Inside a rinsing bowl, hot nitrogen must blow down evenly between 25 spinning wafers. Design the pipe that delivers it.

Datum: the bowl's rear wall; distances run forward from it.
- Wafers stand from 36.5 to 151 mm. The door's window begins at 176 mm.
- The pipe's axis is 108 mm above the rotor's axis. Rotors up to 180 mm across turn below, and the bowl's wall is 124.2 mm from the rotor's axis.
- The pipe passes a 14 mm hole in the rear wall and is held by a 316L flange, whose far face lies 19 mm behind the datum. The heater follows there.

Flow is 140 l/min at about 100 C. The bowl slopes 10 degrees down to the rear. Spray that enters the pipe must not run into the heater. Inside and outside must be equally clean and smooth.

One per machine, 300 a year.

The pipe is sawn from 12.7 mm 316L tube with a 1.2 mm wall, which passes the 14 mm hole and welds to the flange. It leaves 11.6 mm to the largest rotor and nearly 10 mm to the bowl's wall.

It is 180 mm long, so its front end stands 161 mm ahead of the rear wall. Twelve jets of 1.5 mm, 10.5 mm apart, point straight down and cover the row of wafers to within 1 mm. With the drain hole they have 24 mm2. The gas has swelled to about 178 l/min at 100 C, so it leaves at roughly 120 m/s.

Water in the pipe runs rearward. A 2 mm hole in its underside, 4 mm ahead of the rear wall, is the lowest place inside the bowl and lets it out. A separate insert behind the hole must dam what runs past.

Both ends stay open, so the inside can be electropolished right through. The front end has an M11 x 0.75 thread, 7.2 mm deep, for a plug that is screwed in afterwards.

The model, in CadQuery:

```python
"""Gas tube. Runs above the rotor, and blows the hot gas down between the wafers. Spray that gets in runs out by the drip hole.

z runs rearward from the tube's front end, which stands 161 mm ahead of the bowl's rear wall; -y is down.
"""

import cadquery as cq

GAS_TUBE_D = 12.7
GAS_TUBE_WALL = 1.2
GAS_TUBE_L = 180
GAS_PLUG_THREAD = 11
GAS_PLUG_TAP_DEPTH = 7.2
GAS_TUBE_BORE = GAS_TUBE_D - 2 * GAS_TUBE_WALL
JET_D, JETS = 1.5, [8 + 10.5 * k for k in range(12)]  # at 140 l/min, jets and heater hold back 0.5 bar, which closes a pressure switch between gas valve and heater that lets the heater run
DRIP_D, DRIP_AT = 2, 157  # the tube's lowest place in the bowl


def drill(d, *heights):
    """Drills from the tube's axis out through its -y wall."""
    return (
        cq.Workplane("XZ")
        .pushPoints([(0, z) for z in heights])
        .circle(d / 2)
        .extrude(GAS_TUBE_D / 2)
    )


tube = (
    cq.Workplane("XY")
    .circle(GAS_TUBE_D / 2)
    .circle(GAS_TUBE_BORE / 2)
    .extrude(GAS_TUBE_L)
    .cut(cq.Workplane("XY").circle(GAS_PLUG_THREAD / 2).extrude(GAS_PLUG_TAP_DEPTH))
    .cut(drill(JET_D, *JETS))
    .cut(drill(DRIP_D, DRIP_AT))
)

result = tube
```
